- Carries one end of a sheet cover that guards thrusters on the ground; cover and post come off together before flight.
- Datum: an M6 thread in the deck's top face.
- A bought thumb screw, M6 × 160 mm, holds the post down from above and needs 8 mm of thread in the deck.
- A 6 mm dowel stands 4 mm out of the deck, 10 mm from the thread, toward the cover.
- The cover's sheet lies against the post 17 mm from the thread's axis. Its two M4 screws are 16 and 141 mm above the deck.
- Gloved hands, clean room; only the cover's weight and knocks to bear.
- Six a year, two for each of three covers.

A single screw from above must clamp the whole height, so the post is a solid bar, 152 mm tall: the 160 mm screw then reaches 8 mm into the deck.

I cut it from 25 × 16 mm aluminium flat bar. A 7 mm hole runs its full length and leaves 4.5 mm of wall at the sides. The bar reaches 17 mm toward the cover and 8 the other way, which makes room for the dowel's hole beside the screw's.

That hole is 6.3 mm wide and 6 deep, over a 4 mm dowel: it stops the post turning, and the play lets two posts on one cover drop on together. The M4 threads are 9 mm deep, and their drill stops 3 mm short of the long hole.

The part in build123d (millimetres):

```python
"""Cover post. Stands on a short dowel; a thumb screw runs down through it into the deck"""

import math
from collections import namedtuple
from build123d import *

DECK_T = 20
FACE_T = 10
FACE_Z = 148
DECK_Z = FACE_Z + FACE_T
TOP = DECK_Z + DECK_T
COVER_Z = 183
COVER_H = 147
COVER_POST = (25, 16)
COVER_SCREW_IN = 11
THUMB_SCREW_IN = 17
COVER_DOWEL_X, COVER_DOWEL_PROUD = 10, 4  # too short for a cover to cock on
Metric = namedtuple("Metric", "pitch clear cap key button dome flats nut")
M = {
    3: Metric(0.5, 3.4, 5.5, 2.5, 5.7, 1.65, 5.5, 2.4),
    4: Metric(0.7, 4.5, 7, 3, 7.6, 2.2, 7, 3.2),
    5: Metric(0.8, 5.5, 8.5, 4, 9.5, 2.75, 8, 4.7),
    6: Metric(1, 6.6, 10, 5, 10.5, 3.3, 10, 5.2),
    8: Metric(1.25, 9, 13, 6, 14, 4.4, 13, 6.8),
    10: Metric(1.5, 11, 16, 8, 17.5, 5.5, 16, 8.4),
    16: Metric(2, 17.5, 24, 14, 28, 8.8, 24, 14.8),
}
FREE = 0.3
ON = (Align.CENTER, Align.CENTER, Align.MIN)
UNDER = (Align.CENTER, Align.CENTER, Align.MAX)
FLIP = Rot(180, 0, 0)
UPRIGHT = Plane((0, 0, 0), x_dir=(0, 1, 0), z_dir=(1, 0, 0)).location  # z outward, y up


def tan(angle):
    return math.tan(math.radians(angle))


def drill(places, d, depth):
    """Holes that go in along each place's -z."""
    with Locations(*places):
        Cylinder(d / 2, depth, align=UNDER, mode=Mode.SUBTRACT)


def blind(places, d, depth):
    """Holes that end in the drill's point."""
    drill(places, d, depth)
    with Locations(*(place * Pos(0, 0, -depth) for place in places)):
        Cone(0, d / 2, d / 2 / tan(59), align=UNDER, mode=Mode.SUBTRACT)


def tap(places, d, depth):
    """Blind threads, with the core drilled two pitches deeper."""
    drill(places, d, depth)
    drill(places, round(d - M[d].pitch, 1), depth + 2 * M[d].pitch)


COVER_ROWS = (COVER_SCREW_IN, COVER_H - COVER_SCREW_IN)

height = COVER_Z + COVER_H - TOP
with BuildPart() as post:
    with Locations((THUMB_SCREW_IN - COVER_POST[0] / 2, 0)):
        Box(*COVER_POST, height, align=ON)
    drill([Pos(0, 0, height)], 7, height)
    blind([Pos(COVER_DOWEL_X, 0) * FLIP], 6 + FREE, COVER_DOWEL_PROUD + 2)
    tap([Pos(THUMB_SCREW_IN, 0, COVER_Z - TOP + z) * UPRIGHT for z in COVER_ROWS], 4, 9)

result = post.part
```
